- Each landing leg of a small quadcopter ends in a skid; this piece joins the two.
- Datum: the skid's axis, level, 8 mm above the ground, at mid-length.
- Skid: carbon tube, 7 mm outside, 204 mm long, unbroken through the joint. Rubber tips cover it from 71 mm either side of the datum.
- Leg: carbon tube, 8.5 mm outside. Its axis crosses the vertical plane through the skid 26 mm above the datum and leans inboard at 46° to the ground. Its end lies 6 mm up the axis from there.
- The leg must come out again for repair, and the skid's direction must be adjustable about it.
- Load: 18 N upwards at the skid; at worst all at one end, 110 mm from the datum.
- Grass, grit and damp ground.
- 3,000 a year.

A bent neck with two tube seats at odd angles is a moulding at this volume. PA6-GF30 gives the stiffness.

The skid is never taken out, so it is bonded in a 54 mm long sleeve with a 7.2 mm bore. The sleeve is 10.2 mm outside and thickens to 11.4 mm towards both ends, where the skid bends against it.

The leg needs adjusting, so it is clamped: a seat 8.6 mm wide and 10 mm deep, a 1 mm slit along it, and one tapping screw through an ear.

The neck is 10.4 mm thick at the knee and flares along the skid below. It is cored from underneath to walls of about 2 mm. With the load at one skid end, the knee sees 18 x 110 = 1,980 N mm on about 90 mm³, or 22 MPa.

The same landing twists the clamp with 1,375 N mm, and only friction resists. The skid may turn on the leg and must then be set straight; that wants testing.

CAD program (CadQuery, mm):

```python
"""T-joint."""

import math
import cadquery as cq

PILOT = 1.8
TUBE_PLAY, LEAD_IN = 0.2, 0.5  # the skid's play in its sleeve, and the lead-in at each tube seat's mouth
LEG_D, SKID_D = 8.5, 7
LEG_CLAMP = LEG_D + 0.1
SKID_SEAT = SKID_D + TUBE_PLAY
LEG_ANGLE = 46
KNEE_H, KNEE_R, NECK_D = 26, 10, 10.4
LEG_SEAT = 6
SLEEVE_D, SLEEVE_END = 11.6, 16
TEE_D, TEE_COLLAR, TEE_L = 10.2, (11.4, 13), 54
EAR_D, EAR_HEAD, EAR_L, SLIT = 4.6, 4.2, 9.8, 1  # the head's seat from the slit's middle, and the whole ear


def sin(angle):
    return math.sin(math.radians(angle))


def cos(angle):
    return math.cos(math.radians(angle))


def tan(angle):
    return math.tan(math.radians(angle))


def both_sides(half):
    """The corners of an outline that is symmetric about its second axis."""
    return list(half) + [(-x, y) for x, y in reversed(half) if x]


def oval(z, width, height):
    return cq.Workplane("XY", origin=(0, 0, z)).slot2D(width, height).val()


def bore(at, along, d, depth):
    return cq.Solid.makeCylinder(d / 2, depth, cq.Vector(at), cq.Vector(along))


def drill(at, along, d, depth):
    """A blind hole that ends in the drill's point."""
    point = cq.Solid.makeCone(d / 2, 0, d / 2 / tan(59), at + along * depth, along)
    return bore(at, along, d, depth).fuse(point)


def funnel(at, along, d, small):
    """A 90 degree countersink or lead-in, d across at the face."""
    return cq.Solid.makeCone(d / 2, small / 2, (d - small) / 2, cq.Vector(at), cq.Vector(along))


LEG_WAY = cq.Vector(0, -cos(LEG_ANGLE), sin(LEG_ANGLE))
LEG = cq.Plane(cq.Vector(0, 0, KNEE_H), cq.Vector(1, 0, 0), LEG_WAY)  # in the T-joint; its y points up and outward
LEG_EAR = LEG.toWorldCoords((0, -(LEG_D + EAR_D) / 2, SLEEVE_END - 3.5))
SLEEVE_MOUTH = LEG.toWorldCoords((0, 0, SLEEVE_END))
CLAMP_SCREW = LEG_EAR + cq.Vector(EAR_HEAD, 0, 0)
KNEE_RUN = KNEE_R * tan((90 - LEG_ANGLE) / 2)


def neck_core():
    """The hollow of the T-joint's neck, open underneath."""
    sections = ((-6, 17, 6.4), (4, 15, 6.2), (11, 7.4, 6.1), (KNEE_H + 9, 6.6, 5.6))
    core = cq.Solid.makeLoft([oval(z, length, width) for z, length, width in sections], True)
    above = cq.Workplane(LEG).transformed(offset=(0, 2.7 + 20, 0)).box(80, 40, 80)
    return cq.Workplane(obj=core).cut(above)


def clamp_slit():
    return cq.Workplane(LEG).transformed(offset=(0, -7, SLEEVE_END - 2)).box(SLIT, 10, 16)


drilled = True

bend = KNEE_H - KNEE_RUN
neck = cq.Solid.makeLoft(
    [
        cq.Workplane("XY", origin=(0, 0, z)).ellipse(along, across).val()
        for z, along, across in (
            (2, 12.5, 4.2),
            (6, 9, 4.7),
            (10, 6.6, 5.1),
            (15, 5.5, NECK_D / 2),
            (bend, NECK_D / 2 + 0.01, NECK_D / 2),
        )
    ]
)
knee = (
    cq.Workplane("XY", origin=(0, 0, bend))
    .ellipse(NECK_D / 2 + 0.01, NECK_D / 2)
    .revolve(90 - LEG_ANGLE, (0, -KNEE_R, 0), (1, -KNEE_R, 0))
)
flare = cq.Solid.makeCone(NECK_D / 2 + 0.1, SLEEVE_D / 2, 2, LEG.origin + LEG_WAY * KNEE_RUN, LEG_WAY)
sleeve = bore(LEG.origin + LEG_WAY * (KNEE_RUN + 2), LEG_WAY, SLEEVE_D, SLEEVE_END - KNEE_RUN - 2)

collar, start = TEE_COLLAR[0] / 2, TEE_L / 2 - TEE_COLLAR[1]
tube = (
    cq.Workplane("XY")
    .polyline(both_sides([(TEE_L / 2, 0), (TEE_L / 2, collar - 0.3), (start + 1.5, collar), (start - 0.5, TEE_D / 2)]))
    .close()
    .revolve(360, (0, 0, 0), (1, 0, 0))
    .faces("<X or >X")
    .edges()
    .fillet(0.5)
)

# the clamp's ear, drafted at its far end
y, z = LEG_EAR.y, LEG_EAR.z
ear_corners = [
    (y - EAR_D / 2, z - EAR_D / 2),
    (y + 10, z - EAR_D / 2 - 0.3),
    (y + 4, z + EAR_D / 2 + 0.2),
    (y - EAR_D / 2, z + EAR_D / 2),
]
ear_outline = cq.Sketch().polygon(ear_corners + ear_corners[:1]).vertices("<X").fillet(2.2)
beyond = (
    cq.Workplane("XY")
    .box(20, 40, 40)
    .translate((-10, 0, 0))
    .rotate((0, 0, 0), (0, 0, 1), 1)
    .translate((EAR_HEAD - EAR_L, y, z))
)
ear = (
    cq.Workplane("YZ", origin=(EAR_HEAD, 0, 0))
    .placeSketch(ear_outline)
    .extrude(-(EAR_L + 1))
    .cut(beyond)
)

tee = cq.Workplane(obj=neck).union(knee).union(flare).union(sleeve).union(tube).union(ear)
tee = tee.cut(neck_core())
tee = tee.cut(bore((-TEE_L, 0, 0), (1, 0, 0), SKID_SEAT, 2 * TEE_L))
for s in (1, -1):
    tee = tee.cut(funnel((s * TEE_L / 2, 0, 0), (-s, 0, 0), SKID_SEAT + 2 * LEAD_IN, SKID_SEAT - 1))
tee = tee.cut(clamp_slit())
if drilled:
    tee = tee.cut(drill(SLEEVE_MOUTH, -LEG_WAY, LEG_CLAMP, SLEEVE_END - LEG_SEAT))
    tee = tee.cut(funnel(SLEEVE_MOUTH, -LEG_WAY, LEG_CLAMP + 2 * LEAD_IN, LEG_CLAMP - 1))
    tee = tee.cut(bore(CLAMP_SCREW, (-1, 0, 0), PILOT, EAR_L))
    tee = tee.cut(bore(CLAMP_SCREW, (-1, 0, 0), 2.3, EAR_HEAD))

result = tee
```
